Both lower inner arms of a scissor table hinge at the front of the base, on one axis. This part is that axis. Distances are from the cart's middle, the same on both sides.
- Fixed lugs with 20 mm bores stand at 119 to 131 mm and at 152 to 164 mm.
- The arm lies between them, at 134 to 149 mm, with a lined bush of 20 mm bore and 15 mm length.
- Each arm pushes forward with up to 17 kN and swings through 40 degrees.
- Rails start at 170 mm. They are channels, open toward the lugs. Their backs, at 200 to 205 mm, have a 21 mm hole in line with the bores, as the arms must be in place before the shaft goes in.
- Between the two inner lugs there is room for fingers and pliers.
- It must not wander sideways, and must come out for repair.
- Damp, unheated shops; 2,000 a year.

A headed pin won't pass the 21 mm hole with a useful head, and the ends lie at the open sides of the rails, behind the outer lugs, where a clip is hard to reach. So I keep the outside plain and do the fastening in the middle, where a hand can reach. A split pin just inside each inner lug, 116.5 mm from the middle, stops the shaft both ways.

The shaft is straight 42CrMo4 bar, bought tempered, ground to 19.9 mm and zinc plated. At 335 mm long it reaches 3.5 mm past the outer lugs and still clears the rails. Chamfered ends help it through four bores and two bushes.

Each arm loads it between lugs whose centres are 33 mm apart: about 108 Nm, or 140 MPa in bending. That leaves a wide margin for a load set to one side.

The part in CadQuery (millimetres):

```python
"""Base shaft, drawn upright: z runs across the cart from its middle, and the places named _Y are measured along it."""

import cadquery as cq

SIDES = (-1, 1)
PIN_D = 20
PIN_PLAY = 0.1
PIN_END = 3.5
PIN_CHAMFER = 0.8
SHIM_GAP = 3
SPLIT_PIN_D = 3.2
OUTER_T, OUTER_Y = 12, 164
INNER_T, INNER_Y = 15, OUTER_Y - OUTER_T - SHIM_GAP
INNER_LUG_Y = INNER_Y - INNER_T - SHIM_GAP
BASE_PIN_Y = INNER_LUG_Y - OUTER_T - 2.5  # the base shaft's split pins

split_pin_holes = (
    cq.Workplane("YZ")
    .pushPoints([(0, s * BASE_PIN_Y) for s in SIDES])
    .circle(SPLIT_PIN_D / 2)
    .extrude(PIN_D, both=True)
)

shaft = (
    cq.Workplane("XY")
    .cylinder(2 * (OUTER_Y + PIN_END), (PIN_D - PIN_PLAY) / 2)
    .faces("|Z")
    .edges()
    .chamfer(PIN_CHAMFER)
    .cut(split_pin_holes)
)

result = shaft
```
